This is the floor of a motor's terminal box. Measure from the middle of its underside, x rearward. Below, a 120 x 60 mm foam gasket is to be squeezed to 1.3 mm; the motor has M4 threads at x ±53, y ±14 in bare spot faces 0.5 mm deep, which must carry the earth. Leads rise through a 20 x 36 mm opening at x -30 and a 17 mm hole at (26.5, 16). A circuit board lies 11.5 mm up, on M3 screws at (-44, ±25), (11.5, -16.5) and (11.5, 25). Two cables enter from the rear 23 mm up, through M20 and M16 glands at y -13.5 and 16; their bared shields, 9 to 11 and 6 to 8 mm thick, need earthing, and the supply's earth wire needs an M4 screw. The lid covers the base's 128 x 72 mm and runs on as a hood over the glands to x 82; it has M4 screws at (±58, ±30.5), is to squeeze its 3.2 mm sponge gasket to 2 mm, and must lift straight off a wired box. IP65; 3,000 a year.

Nearly everything here rises from one floor, so I die-cast it in A380 with drafted bosses and mill only the feet, the screw seats and the gland face. The floor is 3.5 mm thick inside a 9 mm high rim.

The glands sit in an arch at the rear edge, so the lid can leave without them. The arch is about 4.6 mm thick at the glands, three turns of their 1.5 mm thread. Its flanks lean by 12 degrees, so a lid coming straight down presses its gasket on instead of scraping it.

Four bare feet stand 1.8 mm below the underside: 1.3 mm for the gasket and 0.5 mm into the spot faces. They set the squeeze and carry the earth.

Each cable shield lies in a V-shaped cradle between two threaded posts for a clamp. A wall that reaches 27 mm above the underside parts the power cores from the feedback pairs.

The part in CadQuery (millimetres):

```python
"""Box base."""

import math
import cadquery as cq

STOCK = 0.5
PITCH = {3: 0.5, 4: 0.7, 5: 0.8, 8: 1.25, 16: 1.5, 20: 1.5}
CLEAR = {3: 3.4, 4: 4.5, 5: 5.5}
BOX_L = 128
BOX_W = 72
GASKET_SET = 1.3
LID_GAP = 2
STOP_D = 7  # the stops round the screws of base and lid
PAD_D, PAD_DEPTH, SEAT_DEPTH = 8.5, 0.5, 0.3  # bare spot faces that carry the earth: on the motor under the base's feet, in the base under its screws
FOOT_L, FOOT_W, FOOT_H = 120, 60, 1.5
BASE_H, BASE_FLOOR, RIM_W = 9, 3.5, 4
LID_SCREW = (58, 30.5)
LID_PAD_R = 8
BASE_SCREW = (53, 14)
BOSS_THREAD = 6
EARTH_THREAD = 7.5
WINDOW_X, WINDOW = -30, (20, 36, 6)  # length, width and corner radius: the phase plug passes through its bush
SIGNAL_HOLE, SIGNAL_HOLE_D = (26.5, 16), 17  # the encoder plug passes through its bush
BOARD_Z = 11.5
BOARD_HOLES = [(-44, -25), (-44, 25), (11.5, -16.5), (11.5, 25)]  # the last one earths the encoder lead's shield
SCREEN_X, SCREEN_Y, SCREEN_T, SCREEN_Z = (17.5, 34.5), 3.5, 2.4, 27  # a wall between the power cores and the feedback pairs
EARTH_AT, EARTH_Z = (29, -24.5), 12
ARCH_X, ARCH_Y, ARCH_Z, ARCH_LEAN, ARCH_R = (68, 72), 30, 38.5, 12, 6  # the gasket's land, half the foot, top, flanks, corners
SHELF_Y, SHELF_T = 33, 3
CABLE_Y, CABLE_Z = (-13.5, 16), 23  # power, feedback
GLANDS = ((20, 7, 24, 24, 13), (16, 6, 18, 21, 9))  # thread, its length, spanner size, height, thickest cable
CLAMP_X, CLAMP_Z, CLAMP_SPAN, CLAMP_THREAD = 42, 23.5, 19, 10  # each cable has its own clamp, on two posts
CLAMP_SHUT = (8.5, 5.5)  # the round that each closes to: power shields are 9 to 11 across, feedback shields 6 to 8
VEE_ANGLE, VEE_W, VEE_R = 30, 10, 2.5  # the clamp's roof; the cradle under it has the same flanks
CRADLE_L, CRADLE_W, CRADLE_WALL = 15, 9, 2.8


def tan(angle):
    return math.tan(math.radians(angle))


def corners(x, y):
    return [(x, y), (-x, y), (-x, -y), (x, -y)]


def mirrored(half):
    """A whole outline from its right half, which runs upward."""
    return [*half, *[(-p[0], *p[1:]) for p in reversed(half)]]


CLAMP_SCREWS = [(CLAMP_X, y + side * CLAMP_SPAN / 2) for y in CABLE_Y for side in (-1, 1)]


def outline(points):
    """A sketch through (x, y) or (x, y, corner radius)."""
    sketch = cq.Sketch().polygon([p[:2] for p in [*points, points[0]]])
    for p in points:
        if len(p) > 2:
            corner = cq.selectors.NearestToPointSelector((p[0], p[1], 0))
            sketch = sketch.reset().vertices(corner).fillet(p[2])
    return sketch.reset()


def rounded(length, width, r):
    """A sketch of a rectangle with round corners."""
    return cq.Sketch().rect(length, width).vertices().fillet(r).reset()


def level(z, x=0, y=0):
    return cq.Workplane("XY", origin=(x, y, z))


def drill_depth(size, thread):
    return thread + 2 * PITCH[size]


def drilled(points, z, d, depth):
    """Holes that run down from z."""
    return level(z).pushPoints(points).circle(d / 2).extrude(-depth)


def tapped(points, z, size, thread):
    """Blind threads at their major diameter, with the core hole below."""
    core = drilled(points, z, size - PITCH[size], drill_depth(size, thread))
    return drilled(points, z, size, thread).union(core)


def bosses(points, z, d, height, draft=2):
    """Drafted bosses that stand on z; d is the size at the top."""
    cone = cq.Solid.makeCone(d / 2 + height * tan(draft), d / 2, height)
    return level(z).pushPoints(points).eachpoint(lambda loc: cone.moved(loc), True)


def box_opening():
    """What the base's rim leaves open."""
    x, y = BOX_L / 2 - RIM_W, BOX_W / 2 - RIM_W
    pad_x, pad_y = LID_SCREW[0] - LID_PAD_R, LID_SCREW[1] - LID_PAD_R
    half = [
        (pad_x, -y, 1.2),
        (pad_x, -pad_y, LID_PAD_R),
        (x, -pad_y, 1.2),
        (x, pad_y, 1.2),
        (pad_x, pad_y, LID_PAD_R),
        (pad_x, y, 1.2),
    ]
    return outline(mirrored(half))


def lid_stops():
    """Round the lid's four screws: open corners in front, slots at the rear."""
    x, y = LID_SCREW
    front = (
        level(BASE_H)
        .pushPoints([(-x - 10, y + 10), (-x - 10, -y - 10)])
        .rect(20 + STOP_D, 20 + STOP_D)
        .extrude(LID_GAP)
        .edges("|Z")
        .fillet(STOP_D / 2)
    )
    rear = (
        level(BASE_H)
        .pushPoints([(x, y + 10), (x, -y - 10)])
        .slot2D(20 + STOP_D, STOP_D, 90)
        .extrude(LID_GAP)
    )
    plate = level(BASE_H).placeSketch(rounded(BOX_L, BOX_W, 1.5)).extrude(LID_GAP)
    return plate.intersect(front.union(rear))


def arch():
    """The arch that carries the glands, with drafted front and rear."""
    front, rear = ARCH_X
    side = [(ARCH_Y, BASE_H), (ARCH_Y - (ARCH_Z - BASE_H) * tan(ARCH_LEAN), ARCH_Z, ARCH_R)]
    profile = (
        cq.Workplane("XZ")
        .polyline([(front - 1, BASE_H), (rear + 2 * STOCK, BASE_H), (rear + 0.3, ARCH_Z), (front - 0.2, ARCH_Z)])
        .close()
        .extrude(BOX_W, both=True)
    )
    return (
        cq.Workplane("YZ", origin=(front - 2, 0, 0))
        .placeSketch(outline(mirrored(side)))
        .extrude(8)
        .intersect(profile)
    )


def vee_z(shut):
    """The apex of a cradle whose clamp closes to that round."""
    return CLAMP_Z + VEE_W / 2 * tan(VEE_ANGLE) - shut / math.cos(math.radians(VEE_ANGLE))


def cradle(shut):
    """The seat of a cable's bared shield, between the two posts of its clamp."""
    height, apex = CLAMP_Z - BASE_FLOOR, vee_z(shut)
    rise = apex + CRADLE_L * tan(VEE_ANGLE)
    vee = outline([(0, apex, VEE_R), (CRADLE_L, rise), (CRADLE_L, rise + height), (-CRADLE_L, rise + height), (-CRADLE_L, rise)])
    return (
        level(BASE_FLOOR)
        .placeSketch(rounded(CRADLE_W + 2 * height * tan(2), CRADLE_L + 2 * height * tan(2), 2))
        .extrude(height - 0.5, taper=2)
        .cut(cq.Workplane("YZ").placeSketch(vee).extrude(CRADLE_W, both=True))
    )


def base_pocket(y, shut):
    """The cradles are cored out from below."""
    return (
        level(0, CLAMP_X, y)
        .placeSketch(rounded(CRADLE_W - 2 * CRADLE_WALL + 1.6, CRADLE_L - 4, 2))
        .extrude(vee_z(shut) - CRADLE_WALL, taper=2.6)
    )


def box_base_casting():
    rear = ARCH_X[1]
    casting = level(BASE_H).placeSketch(rounded(BOX_L, BOX_W, 1.5)).extrude(FOOT_H - BASE_H, taper=1.7)
    casting = casting.union(level(FOOT_H).placeSketch(rounded(FOOT_L, FOOT_W, 4)).extrude(-FOOT_H, taper=4))
    # the shelf that carries the arch
    casting = casting.union(
        level(BASE_H, rear + 2 * STOCK - 6).placeSketch(rounded(12, 2 * SHELF_Y, 0.8)).extrude(-SHELF_T, taper=3)
    )
    casting = casting.union(arch())
    # the lid is screwed down on these four bare stops
    casting = casting.union(lid_stops())
    # bare feet: they set the gasket and earth the motor
    casting = casting.union(
        level(0).pushPoints(corners(*BASE_SCREW)).circle(STOP_D / 2).extrude(-(GASKET_SET + PAD_DEPTH + STOCK))
    )
    casting = casting.cut(level(BASE_H).placeSketch(box_opening()).extrude(BASE_FLOOR - BASE_H, taper=3.6))
    casting = casting.union(bosses(BOARD_HOLES, BASE_FLOOR, 6.5, BOARD_Z - BASE_FLOOR))
    casting = casting.union(bosses([EARTH_AT], BASE_FLOOR, 9, EARTH_Z + SEAT_DEPTH - BASE_FLOOR))
    casting = casting.union(bosses(CLAMP_SCREWS, BASE_FLOOR, 6.5, CLAMP_Z - BASE_FLOOR))
    for y, shut in zip(CABLE_Y, CLAMP_SHUT):
        casting = casting.union(cradle(shut).translate((CLAMP_X, y, 0)))
    casting = casting.union(
        level(BASE_FLOOR, sum(SCREEN_X) / 2, SCREEN_Y)
        .slot2D(SCREEN_X[1] - SCREEN_X[0], SCREEN_T + 2 * (SCREEN_Z - BASE_FLOOR) * tan(2))
        .extrude(SCREEN_Z - BASE_FLOOR, taper=2)
    )
    casting = (
        casting.faces("|Z")
        .filter(lambda f: abs(f.Center().z - BASE_FLOOR) < 0.01)
        .edges()
        .fillet(0.8)
    )
    for y, shut in zip(CABLE_Y, CLAMP_SHUT):
        casting = casting.cut(base_pocket(y, shut))
    return casting.cut(level(0, WINDOW_X).placeSketch(rounded(*WINDOW)).extrude(BASE_FLOOR + 1, taper=-3))


screws, feet = corners(*BASE_SCREW), GASKET_SET + PAD_DEPTH

# the feet and the gland face are machined flat
base = box_base_casting().intersect(
    level(-feet, ARCH_X[1] - BOX_L).box(2 * BOX_L, 2 * BOX_W, BOX_W, centered=(True, True, False))
)
for y, gland in zip(CABLE_Y, GLANDS):
    base = base.cut(cq.Workplane("YZ", origin=(ARCH_X[1], y, CABLE_Z)).circle(gland[0] / 2).extrude(-gland[1]))
base = (
    base.cut(drilled([SIGNAL_HOLE], BASE_FLOOR + 1, SIGNAL_HOLE_D, BASE_FLOOR + 1))
    .cut(drilled(screws, BASE_FLOOR + 1, PAD_D, SEAT_DEPTH + 1))
    .cut(drilled(screws, BASE_FLOOR, CLEAR[4], BASE_FLOOR + feet))
    .cut(drilled(corners(*LID_SCREW), BASE_H + LID_GAP, 4, BASE_H + LID_GAP))
    .cut(tapped(BOARD_HOLES, BOARD_Z, 3, BOSS_THREAD))
    .cut(tapped(CLAMP_SCREWS, CLAMP_Z, 3, CLAMP_THREAD))
    .cut(drilled([EARTH_AT], EARTH_Z + 1, 10, 1))
    .cut(tapped([EARTH_AT], EARTH_Z, 4, EARTH_THREAD))
)

result = base
```
